Three sensors look ahead from under the front of a robot's instrument shelf. They share one bracket at the lower end of a vertical steel tube, 35 mm wide and 25 mm deep. The tube must stay vented at the bottom.

Distances run forward from the tube's centre. The lidar, 103 mm across and 830 g, stands upright with its axis at 72.5 mm and has two M6 threads, 25 mm in front of the axis and 25 mm behind. The climate sensor, 110 g, hangs by one M4 screw at 152.5 mm. The radar, 120 g, hangs at about 215 mm by two M4 screws, 44 mm apart across the robot. It must look 25 degrees below the horizon.

Allow three times the weight for bumps. Five a year.

All three sensors lie in one line, so a single strip can carry them. I cut it from 4 mm S235, 70 mm wide, and weld it under the tube. It starts 5 mm behind the tube to leave room for the weld.

The flat part is 210 mm long and holds the lidar on top and the climate sensor below. Its front end is folded down by 25 degrees into a 40 mm lip, so the radar's angle comes from the fold and needs no wedge. A 6.6 mm hole under the tube vents it.

At the tube's front face the weight of the sensors and of the strip itself, tripled, gives about 4.1 Nm. The strip's section modulus there is 187 mm³, so the stress is 22 MPa. The free corners are rounded to 8 mm. After welding it is powder-coated with the shelf frame.

The part in build123d (millimetres):

```python
"""Sensor bracket. Welded under the tube, which it vents; it carries lidar, climate sensor and radar. Top face at z = 0; y runs forward, and the tube's centre is at y = 397.5"""

from build123d import *

CLEAR = {3: 3.4, 4: 4.5, 5: 5.5, 6: 6.6, 8: 9, 10: 11}
CROSS = (35, 25)
CLIMATE_Y = 550  # ahead of the generator, in the air that it draws in
LIDAR_PLATE = (70, 210, 4)
LIDAR_Y = 470
LIDAR_SCREW = 25
ARM_FRONT = 410
RADAR_LIP, RADAR_TILT = 40, 25  # the plate's end is bent down, and the radar under it looks over the mower at the ground ahead
RADAR = ((0, 25), (90, 20, 36), [(-22, 0), (22, 0)])  # on that lip
ON = (Align.CENTER, Align.CENTER, Align.MIN)
CUT = Mode.SUBTRACT


def fixings(units):
    """The fixing holes of several units, on the plate that carries them."""
    return [(cx + x, cy + y) for (cx, cy), _, holes in units for x, y in holes]


def bent_strip(path, t, r, plane):
    """The section of a folded sheet. One face follows path, the metal lies to its left, r is the inner radius."""
    points = [Vector(*p) for p in path]
    ways = [(b - a).normalized() for a, b in zip(points, points[1:])]
    lefts = [Vector(-w.Y, w.X) for w in ways]
    others = [p + (a + b) * (t / (1 + a.dot(b))) for p, a, b in zip(points, lefts[:1] + lefts, lefts + lefts[-1:])]
    with BuildSketch(plane) as strip:
        Polygon(*others[::-1], *points, align=None)
        for k in range(1, len(points) - 1):
            turns_left = ways[k - 1].cross(ways[k]).Z > 0
            for corner, radius in ((points[k], r + t * turns_left), (others[k], r + t * (not turns_left))):
                fillet(strip.vertices().sort_by_distance(corner)[0], radius)
    return strip.sketch


BRACKET_REAR = ARM_FRONT - CROSS[1] - 5
BRACKET_KNEE = BRACKET_REAR + LIDAR_PLATE[1]
UNDER_LIP = Pos(0, BRACKET_KNEE, -LIDAR_PLATE[2]) * Rot(-RADAR_TILT, 0, 0)

w, _, t = LIDAR_PLATE
tip = (UNDER_LIP * Pos(0, RADAR_LIP)).position
with BuildPart() as bracket:
    extrude(bent_strip([(BRACKET_REAR, -t), (BRACKET_KNEE, -t), (tip.Y, tip.Z)], t, t, Plane.YZ), w / 2, both=True)
    ends = bracket.edges().filter_by(lambda edge: abs(edge.length - t) < 0.01).group_by(Axis.Y)
    fillet(ends[0] + ends[-1], 8)
    with Locations((0, LIDAR_Y - LIDAR_SCREW), (0, LIDAR_Y + LIDAR_SCREW), (0, ARM_FRONT - CROSS[1] / 2)):
        Hole(CLEAR[6] / 2, t)
    with Locations((0, CLIMATE_Y)):
        Hole(CLEAR[4] / 2, t)
    with Locations(*[UNDER_LIP * Pos(x, y) for x, y in fixings([RADAR])]):
        Cylinder(CLEAR[4] / 2, t, align=ON, mode=CUT)

result = bracket.part
```
